- Job: carry the clamping force of a bolt across a hollow chassis tube, so that the tube's walls don't cave in.
- Tube: 40 wide, 20 high, wall 2, laid flat. The bolt crosses the 20 mm height, at most 4 mm off the tube's centre line.
- Bolt: M8, class 8.8, tightened to about 17 kN. A flange 17 mm across bears on one face of the tube, and a flat steel plate on the other.
- Both faces must stay flat for these parts.
- The holes in the tube are cut to suit this part.
- The bolts join welded frames, whose holes can be up to 1 mm out of line.
- Outdoors, in mud and wet grass; the frame is welded and then coated.
- Needed: 4,000 a year, ten in each machine.

The sleeve is a short strut in compression, so a piece of round tube does the job. It is S235, which welds to the chassis, and is sawn from 16 × 3 stock with no other machining.

The outside is 16 mm, just inside the 17 mm flange, so the flange, when centred, bears on the whole ring. The 10 mm bore leaves 1 mm all round the bolt for frames that don't quite line up.

The ring's area is π/4 × (16² − 10²) = 123 mm². At 17 kN that gives 139 MPa, against a yield of 235.

The length is 20 mm, the height of the tube. The sleeve is welded in at both faces and dressed flush, so that plate and flange lie flat.

The model, in CadQuery:

```python
"""Chassis sleeve."""

import cadquery as cq

TUBE_H = 20
CRUSH_D = 16
CRUSH_WALL = 3

d = CRUSH_D
wall = CRUSH_WALL
length = TUBE_H

result = cq.Workplane("XY").circle(d / 2).circle(d / 2 - wall).extrude(length)
```
